- Fixed axle for an idler gear between two equal gears in a robot's wrist, all three in one line.
- It stands in an aluminium bridge 16 thick and can be fastened only there. Below the bridge another casting sweeps past, so nothing may project.
- The gear turns on a 15 × 32 × 9 ball bearing whose lower face is 8.5 above the bridge. A retaining ring in the gear, 27 inside, sits just under the bearing.
- The gear's hub, bore 32, comes down to 4 above the bridge.
- Each neighbour pushes the gear sideways with up to 790 N, in the same direction.
- The bridge warms to about 70 °C; the wrist works in every position.
- 600 a year.

Both tooth forces add up, 1,580 N at the bearing's middle, 13 above the bridge. That is 20.5 N m, or 26 MPa in a 20 mm pin, so strength is easy and the grip in aluminium is the real question.

The shank is 20.05 in a 20 hole, 16 long and flush below. Aluminium grows more than steel: over 50 K the hole gains about 0.011 on the pin, so most of the 0.05 grip remains.

A collar of 26 by 5 stops the pin on the bridge and sets its height. It is small enough to stand inside the gear's hub. Above it the pin is 20 again, which passes the retaining ring and supports only the bearing's inner ring. The journal is 15.01, a light press fit, and 9 long like the bearing.

It is turned from hardened and tempered 42CrMo4, and shank and journal are ground.

The part in CadQuery (millimetres):

```python
"""Idler pin."""

import cadquery as cq

LEAD_IN = 0.8
K5 = 0.01  # shafts are ground so much over their size, and the bores of pressed gears so much under it
B6002 = (15, 32, 9)
BRIDGE_BOTTOM = 106
TRAIN_FLOOR = 122
TRAIN_Z = 128
IDLER_SHANK, IDLER_GRIP = 20, 0.05  # the idler pin stands in the aluminium bridge with a fit H7/u6, tight also when warm
TRAIN_WIDTH = 14
IDLER_BEARING_Z = TRAIN_Z + (TRAIN_WIDTH - B6002[2]) / 2

start = BRIDGE_BOTTOM - TRAIN_FLOOR
shoulder = IDLER_BEARING_Z - TRAIN_FLOOR
end = shoulder + B6002[2]
shank_r = (IDLER_SHANK + IDLER_GRIP) / 2
collar_r, collar_top = 26 / 2, 5
shoulder_r = 20 / 2
seat_r = (B6002[0] + K5) / 2

# half the section (radius, z), with every outer corner chamfered
profile = [
    (0, start),
    (shank_r - LEAD_IN, start),
    (shank_r, start + LEAD_IN),
    (shank_r, 0),
    (collar_r - LEAD_IN, 0),
    (collar_r, LEAD_IN),
    (collar_r, collar_top - LEAD_IN),
    (collar_r - LEAD_IN, collar_top),
    (shoulder_r, collar_top),
    (shoulder_r, shoulder - LEAD_IN),
    (shoulder_r - LEAD_IN, shoulder),
    (seat_r, shoulder),
    (seat_r, end - LEAD_IN),
    (seat_r - LEAD_IN, end),
    (0, end),
]

result = cq.Workplane("XZ").polyline(profile).close().revolve(360, (0, 0, 0), (0, 1, 0))
```
